We need an adapter between a micro servo's horn and the thin card wall of the arm that it drives. The arm must follow the horn without play, come off again for service, and have no screw bearing on card.

Measure from the shaft's axis and the horn's outer face.

- Horn: a nylon arm 2 mm thick, 5.6 mm wide at the shaft and 4 mm at its rounded tip. Its last hole is 1 mm in diameter, 14.5 mm from the shaft. It points 64° above the arm's floor.
- Wall: 0.4 mm card. At the floor, level with the shaft, its middle lies 1 mm from the horn's face, on the arm's side. It leans away from the horn by 5 mm in 27 mm of height, and nears it by 3 mm in 100 mm along the arm. It will be notched to suit you.

The servo stalls at 0.18 N·m. Prints here stray by up to 0.25 mm. Make 60 a year.

The wall slopes both ways against the horn, so the pad is a wedge: a 17 × 12.5 mm flange glued inside the wall, and a boss that passes through it to the horn. PLA, printed solid on the flat screw seat with the fork upward, gives this shape without tooling.

A 1.4 × 8 screw goes through 5 mm of pad and 2 mm of horn, and forms its thread in the last hole. The pad's own hole is drilled to 1.5 mm, because it locates the arm.

Two cheeks, from 5 to 10 mm from the shaft, stop the pad turning about that screw. At stall they see 0.18 / 0.007 = 26 N. Each is 1.6 mm thick and 1.8 mm high; with the load at 0.75 mm, its root bends at 26 × 0.75 / (5 × 1.6² / 6) = 9 MPa.

They leave 0.3 mm beside the horn, more than the print strays. Epoxy against the waxed horn fills that play after tightening.

The part in build123d (millimetres):

```python
"""Horn pad. The link screw locates it on the horn's last hole and clamps the two; the fork clocks it. So the servo's bearing carries the arm.
The shaft's axis is the y axis, which points toward the servo; the horn's outer face lies at y = 11. x runs out along the arm's floor, and z up from it."""

import math
from collections import namedtuple
from build123d import *

ARM_L = 100
CARD = 0.4  # 300 g/m2
CREASE_R = 0.4  # inside radius of a fixed fold
GLUE = 0.04
HINGE_GAP = 1.2  # from a working crease to the link on each side of it
FLEX_L = HINGE_GAP * math.pi / 2  # the length of card that bends in a working crease
TONGUE_L, TONGUE_PLAY = 14, 0.1  # a yoke's tongue, from its crease; across the floor of its beam
LEAF_CUT = 2  # lead-in on the corners of tongues and glue flaps
TAPE = 0.12
TAPE_RAMP = 2  # over which tape steps down from a seam flap
ARM_W, ARM_H = 26, 27
ARM_ASIDE = 3
ARM_LEAN = 8  # ridge toward the servo
ARM_BELLY, ARM_BOW = 4.5, 40  # the roof bows outward
ARM_SLANTS = (2, 19)  # ridge short of the shoulder and of the elbow
ARM_LAP = 6
ARM_MOUTHS = (HINGE_GAP, 2.5)  # walls short of the shoulder and of the elbow, at the floor
PAD_X, PAD_Z = (5, 22), (3.5, 16)  # its flange, from the shoulder and above the floor
PAD_Y = 6  # the link screw's seat
FORK = (5, 10)  # from the shaft; beyond it the horn's tip lies bare, flush with the end of the boss
FORK_WALL, FORK_DEPTH, FORK_LEAD = 1.6, 1.8, 0.3  # each cheek; over the horn's edge; lead-in
FORK_PLAY = 0.3  # on each side of the horn, for a print that strays by 0.25; it is filled with epoxy last
BOSS_R = 0.5  # on its corners
SERVO_Y = 45  # the servo's bottom, along y; its shaft is in line with the shoulder crease
HORN_TOP = 34
HORN_ROOT_W = 5.6
HORN_TIP_D = 4
HORN_R = 14.5
HORN_ANGLE = 64  # above the arm's floor
LINK_HOLE_D = 1.5
LEAD_IN = 0.4
POST_R = 0.8
X = Vector(1, 0, 0)
Y = Vector(0, 1, 0)
LINK = X.rotate(Axis.Y, -HORN_ANGLE) * HORN_R  # the link screw, in the arm's frame
HORN_FACE_Y = SERVO_Y - HORN_TOP
Facet = namedtuple("Facet", "corners parent bow working", defaults=(None, 0, False))
Fold = namedtuple("Fold", "parent child near far onward toward radius angle")  # near, far: its edges on parent and child
CARD_R = CREASE_R + CARD / 2
TAPE_LIFT = (CARD + TAPE) / 2


def turned(point, angle):
    return point.rotate(Axis.Z, angle)


def normal(corners):
    return (corners[1] - corners[0]).cross(corners[2] - corners[1]).normalized()


def inward(corners, at, along):
    """The way from the line through at into the facet."""
    way = sum(corners, Vector()) / len(corners) - at
    return (way - along * way.dot(along)).normalized()


def set_back(corners, at, way):
    """What is left of a facet beyond the line through at."""
    left = []
    for p, q in zip(corners, corners[1:] + corners[:1]):
        u, v = (p - at).dot(way), (q - at).dot(way)
        if u > -1e-6:
            left.append(p)
        if u * v < 0 and min(abs(u), abs(v)) > 1e-6:
            left.append(p + (q - p) * (u / (u - v)))
    return left


def creased(blank, crease_radius=CARD_R):
    """The flat panels that the folds leave of the facets, and the folds between them."""
    panels, lines, folds = [facet.corners for facet in blank], [], []
    for child, (corners, parent, bow, working) in enumerate(blank[1:], 1):
        at, along = corners[0], (corners[1] - corners[0]).normalized()
        back, on = inward(blank[parent].corners, at, along), inward(corners, at, along)
        angle = (-back).get_angle(on)
        radius = FLEX_L / math.radians(angle) if working else bow or crease_radius
        tangent = radius * math.tan(math.radians(angle / 2))
        sides = [(parent, at + back * tangent, back), (child, at + on * tangent, on)]
        for k, line, way in sides:
            panels[k] = set_back(panels[k], line, way)
        lines.append((sides, along, radius, angle))
    for sides, along, radius, angle in lines:
        (parent, _, back), (child, _, on) = sides
        spans = [sorted((p - line).dot(along) for p in panels[k] if abs((p - line).dot(way)) < 1e-5) for k, line, way in sides]
        if not blank[child].bow:  # a crease ends square, which relieves the corner
            spans = 2 * [(max(span[0] for span in spans), min(span[-1] for span in spans))]
        near, far = ([line + along * span[0], line + along * span[-1]] for (_, line, _), span in zip(sides, spans))
        folds.append(Fold(parent, child, near, far, -back, (on - back * on.dot(back)).normalized(), radius, angle))
    return panels, folds


def leaf(a, b, way, length, taper=LEAF_CUT):
    """A glue leaf on the edge a to b, which narrows toward its end."""
    cut = (b - a).normalized() * taper
    return [a, b, b - cut + way * length, a + cut + way * length]


def meet(corner, first, second, out_first, out_second):
    """Where a corner of a section goes when its two faces, running off along first and second, move outward."""
    return corner - (second * out_first + first * out_second) / first.cross(second).length


class Beam:
    """A triangular beam along x: a floor, a seam wall on +y, and on -y a roof whose flap laps over the seam wall."""

    def __init__(self, length, width, height, mouths, slants, lap, lean=0, aside=0, belly=0, bow=0):
        self.length, self.height, self.mouths, self.slants, self.lap, self.aside, self.bow = length, height, mouths, slants, lap, aside, bow
        self.wall_foot, self.roof_foot = Vector(0, width / 2), Vector(0, -width / 2)
        self.apex = Vector(0, lean, height)
        self.belly = (self.apex + self.roof_foot) / 2 + X.cross(self.apex - self.roof_foot).normalized() * belly
        self.down_wall, self.down_roof = (self.wall_foot - self.apex).normalized(), (self.belly - self.apex).normalized()
        self.out_wall = X.cross(self.down_wall)
        self.ridge = meet(self.apex, self.down_wall, self.down_roof, CARD + GLUE, 0)

    def at(self, point, x):
        return Vector(x, point.Y - self.aside * (1 - x / self.length), point.Z)

    def on_wall(self, x, z):
        return self.at(self.wall_foot + (self.apex - self.wall_foot) * (z / self.height), x)

    def edge(self, point, span=None):
        """The line along the beam through a point of its section, as far as the slanted ends and the span allow."""
        first, last = (mouth + (slant - mouth) * point.Z / self.height for mouth, slant in zip(self.mouths, self.slants))
        start, end = span or (0, self.length)
        return [self.at(point, max(first, start)), self.at(point, min(self.length - last, end))]

    def strip(self, a, b, span=None):
        return self.edge(a, span) + self.edge(b, span)[::-1]

    def blank(self, start=HINGE_GAP):
        wall_top, end = self.apex + self.down_wall * 2 * CREASE_R, self.length - HINGE_GAP
        floor = [self.at(self.wall_foot, start), self.at(self.wall_foot, end), self.at(self.roof_foot, end), self.at(self.roof_foot, start)]
        blank = [Facet(floor), Facet(self.strip(self.wall_foot, wall_top), 0)]
        if self.bow:
            blank += [Facet(self.strip(self.roof_foot, self.belly), 0), Facet(self.strip(self.belly, self.ridge), 2, self.bow)]
        else:
            blank.append(Facet(self.strip(self.roof_foot, self.ridge), 0))
        return [*blank, Facet(leaf(*self.edge(self.ridge), self.down_wall, self.lap), len(blank) - 1)]

    def tongue(self, x):
        """What slides in on the floor from the crease at x: the two folds guide its edges, and their ends stop its shoulders."""
        sides = []
        for f, foot in zip(creased(self.blank())[1], (self.wall_foot, self.roof_foot)):
            stop, other = sorted(f.near, key=lambda point: abs(point.X - x))
            along, root = (other - stop).normalized(), self.at(foot, x)
            heel = stop - f.onward * TONGUE_PLAY / 2
            tip = heel + along * (TONGUE_L - abs(stop.X - x))
            sides.append([root, root + along * (stop - root).dot(along), heel, tip - along * LEAF_CUT, tip - f.onward * LEAF_CUT])
        return [sides[0][0], *sides[1], *sides[0][:0:-1]]

    def tape(self, span, reach):
        """A strip of tape over the seam, reaching so far down each side, and over all of a bowed roof."""
        ridge = meet(self.ridge, self.down_wall, self.down_roof, TAPE_LIFT, TAPE_LIFT)
        step = self.ridge + self.out_wall * TAPE_LIFT + self.down_wall * (self.lap + GLUE)
        foot = step + self.down_wall * TAPE_RAMP - self.out_wall * (CARD + GLUE)
        path = [self.apex + self.out_wall * TAPE_LIFT + self.down_wall * reach, foot, step, ridge]
        if self.bow:
            belly = meet(self.belly, -self.down_roof, (self.roof_foot - self.belly).normalized(), TAPE_LIFT, TAPE_LIFT)
            path += [belly, belly + (self.roof_foot - self.belly) * 0.9]
        else:
            path.append(ridge + self.down_roof * reach)
        bows = [0, 0, 0, 0, self.bow + TAPE_LIFT]
        return [Facet(self.strip(a, b, span), k - 1, bows[k]) for k, (a, b) in enumerate(zip(path, path[1:]))]


ARM = Beam(ARM_L, ARM_W, ARM_H, ARM_MOUTHS, ARM_SLANTS, ARM_LAP, ARM_LEAN, ARM_ASIDE, ARM_BELLY, ARM_BOW)


def horn_edge(r):
    """Half the width of the horn's arm, so far from the shaft."""
    return (HORN_ROOT_W + (HORN_TIP_D - HORN_ROOT_W) * r / HORN_R) / 2


def horn_boss(play=0):
    """The outline of the pad's boss, as x and z of the arm: as wide as the fork, then narrowing to the horn's tip."""
    (first, last), cheek, tip = FORK, FORK_PLAY + FORK_WALL + play, HORN_TIP_D / 2 + play
    flat = tip * math.tan(math.pi / 8)
    half = [(first - play, horn_edge(first) + cheek), (last, horn_edge(last) + cheek), (HORN_R + flat, tip), (HORN_R + tip, flat)]
    return [turned(Vector(r, side * across), HORN_ANGLE) for side in (1, -1) for r, across in half[::side]]


def horn_blade(plane, play=0):
    """The outline of the horn's arm, with so much play on each side."""
    root, tip = HORN_ROOT_W / 2 + play, HORN_TIP_D / 2 + play
    with BuildSketch(plane, mode=Mode.PRIVATE) as blade:
        Polygon((0, -root), (HORN_R, -tip), (HORN_R, tip), (0, root), align=None)
        with Locations((HORN_R, 0)):
            Circle(tip)
    return blade.sketch


ON_HORN = Plane((0, HORN_FACE_Y, 0), x_dir=LINK, z_dir=Y)
WALL_IN = normal(ARM.strip(ARM.wall_foot, ARM.apex))

seat = Plane.XZ.offset(-PAD_Y)
with BuildPart() as pad:
    with BuildSketch(seat):  # flange, glued to the wall
        with Locations((sum(PAD_X) / 2, sum(PAD_Z) / 2)):
            RectangleRounded(PAD_X[1] - PAD_X[0], PAD_Z[1] - PAD_Z[0], POST_R)
    extrude(amount=PAD_Y - HORN_FACE_Y)
    split(bisect_by=Plane(ARM.on_wall(0, 0) + WALL_IN * CARD / 2, z_dir=WALL_IN))
    with BuildSketch(seat) as boss:
        Polygon(*horn_boss(), align=None)
        fillet(boss.vertices(), BOSS_R)
    extrude(amount=PAD_Y - HORN_FACE_Y - FORK_DEPTH)
    extrude(horn_blade(ON_HORN, FORK_PLAY), FORK_DEPTH, mode=Mode.SUBTRACT)
    extrude(horn_blade(ON_HORN.offset(FORK_DEPTH - FORK_LEAD), FORK_PLAY), 2 * FORK_LEAD, taper=-45, mode=Mode.SUBTRACT)
    with BuildSketch(ON_HORN):  # the cheeks end short of the tip
        with Locations((FORK[1], 0)):
            Rectangle(HORN_R, HORN_R, align=(Align.MIN, Align.CENTER))
    extrude(amount=FORK_DEPTH, mode=Mode.SUBTRACT)
    with Locations(Plane(LINK + Y * PAD_Y, z_dir=-Y)):
        CounterSinkHole(LINK_HOLE_D / 2, LINK_HOLE_D / 2 + LEAD_IN, counter_sink_angle=90)

result = pad.part
```
